The rear roof cover of the rotating arm is a curved plastic skin 4 mm thick. It needs a support at each front corner, two per machine and twelve a year; the second is the same piece turned to suit.

Datum is the steel deck below, at the support's centre. The skin's underside is about 358 mm above it and slopes about 26°. The fall points outward, turned about 21° toward the rear. An M6 x 16 screw with a 1.6 mm washer comes through the skin, square to its surface.

The arm turns right over, so the cover also hangs from its supports, at about 20 N each. A hand may push the top sideways with 200 N. The deck is weldable steel, painted after fabrication.

A straight post with a sloped top is simpler than a bracket with a bent tab. It is 30 mm round bar in S235, sawn square at the foot for welding and at the roof's slope on top.

The slope matters because the skin is thin: on a square end it would rest on one edge and be pulled out of shape by the screw. The skin is also slightly hollow underneath, so it bears on the rim of the slanted face, and the post is cut to meet it there.

The M6 thread runs square to that face, 12 deep; the screw reaches about 10 mm into it after skin and washer. A 200 N push at the top bends the foot at 200 x 358/2,651 = 27 MPa.

CAD program (FreeCAD, mm):

```python
"""Hood front post."""

import FreeCAD as App
import Part
from FreeCAD import Vector

ROOF_POST_D = 30
TOP_X, TOP_H = -0.128, 358.124  # the screw's place on the slanted face
TILT = 25.724  # the roof's slope at the post, down towards +x
PITCH = {6: 1}


def lathe(*outline):
    """Half a section (radius, z), revolved about z."""
    points = [Vector(r, 0, z) for r, z in outline]
    section = Part.Face(Part.makePolygon(points + points[:1]))
    return section.revolve(Vector(0, 0, 0), Vector(0, 0, 1), 360)


def tapped(d, depth, place):
    """A blind thread, with the core drilled three pitches deeper."""
    core, floor = round(d - PITCH[d], 1) / 2, -depth - 3 * PITCH[d]
    tool = lathe((0, 0), (d / 2, 0), (d / 2, -depth), (core, -depth), (core, floor), (0, floor - 0.6 * core))
    return tool.transformed(place.toMatrix())


# The slanted face, on whose rim the crowned roof rests.
top = App.Placement(Vector(TOP_X, 0, TOP_H), App.Rotation(Vector(0, 1, 0), TILT))

bar = Part.makeCylinder(ROOF_POST_D / 2, TOP_H + ROOF_POST_D)
above = Part.makeBox(100, 100, 100, Vector(-50, -50, 0)).transformed(top.toMatrix())
bar = bar.cut(above)
bar = bar.cut(tapped(6, 12, top))

result = bar
Part.show(result)
```
